The free end of a robot vacuum's brush roller has a 4 mm steel pin with a ball bearing of 4 × 9 × 4 mm, which has a shield on each face. It needs a holder that the owner can lower out of the brush housing with the roller to remove hair. Distances run inward along the axis from the outer face of the housing's end wall, which is 2 mm thick. The pin ends at 0.5 mm, and a turning boss begins at 5.4 mm. The wall has a notch 14.3 mm wide, open below, whose top is 7.1 mm above the axis. A guard closes it 7.05 mm below the axis and has a fence 2.2 mm outside the wall. The bearing sees up to 15 N and must be shielded from hair. Yearly need: 50,000.

Lowering in and out of a notch suggests a square block. This one is 14 × 14 mm, so notch and guard hold it on all four sides and it can't turn with the roller.

A flange of 18 × 14 × 2 mm lies outside the wall and stops 0.2 mm short of the fence. The body reaches 4.6 mm inward, 0.8 mm short of the turning boss.

The bearing is pressed into a bore of 8.82 mm. That stretches the plastic by 2 %, which acetal bears well, and about 2.5 mm of wall stand round it. Behind the seat, a recess of 7.4 mm keeps the inner ring and the pin's end free. The outer end stays closed with 1.2 mm, so hair can't get in there. Toward the roller the bore is open: the bearing's own shield keeps hair from the balls, but hair can still wind round the pin in the 0.8 mm gap before the boss, and the owner has to clear it there when the roller is out.

The cap is injection moulded in a two-plate mould, parted at the flange.

The part in FreeCAD (millimetres):

```python
"""Bearing cap."""

import math

import FreeCAD as App
import Part
from FreeCAD import Vector

WALL = 2.0
DRAFT = 0.6


def oblong(w, h, r, z):
    """The outline of a w by h rectangle with corners of radius r, centred on the z axis at height z."""
    x, y = w / 2 - r, h / 2 - r
    corners = []
    for cx, cy, start in [(x, y, 0), (-x, y, 90), (-x, -y, 180), (x, -y, 270)]:
        angles = [math.radians(start + a) for a in (0, 45, 90)]
        corners.append([Vector(cx + r * math.cos(a), cy + r * math.sin(a), z) for a in angles])
    edges = []
    for corner, following in zip(corners, corners[1:] + corners[:1]):
        edges.append(Part.Arc(*corner).toShape())
        edges.append(Part.LineSegment(corner[2], following[0]).toShape())
    return Part.Wire(edges)


def prism(w, h, r, z0, z1, draft=DRAFT):
    """The oblong, true to size at z0, extruded to z1; its sides lean in by the draft."""
    if not draft:
        return Part.Face(oblong(w, h, r, z0)).extrude(Vector(0, 0, z1 - z0))
    lean = (z1 - z0) * math.tan(math.radians(draft))
    return Part.makeLoft([oblong(w, h, r, z0), oblong(w - 2 * lean, h - 2 * lean, r - lean, z1)], True, True)


def hole(x, y, d, z0, z1):
    return Part.makeCylinder(d / 2, z1 - z0, Vector(x, y, z0))


# z from its closed end
cap = prism(18, 14, 2.5, 0, WALL, 0).fuse(prism(14, 14, 2.5, WALL, 6.6)).removeSplitter()
cap = cap.cut(hole(0, 0, 8.82, 2.4, 8)).cut(hole(0, 0, 7.4, 1.2, 3))

result = cap.removeSplitter()
Part.show(result)
```
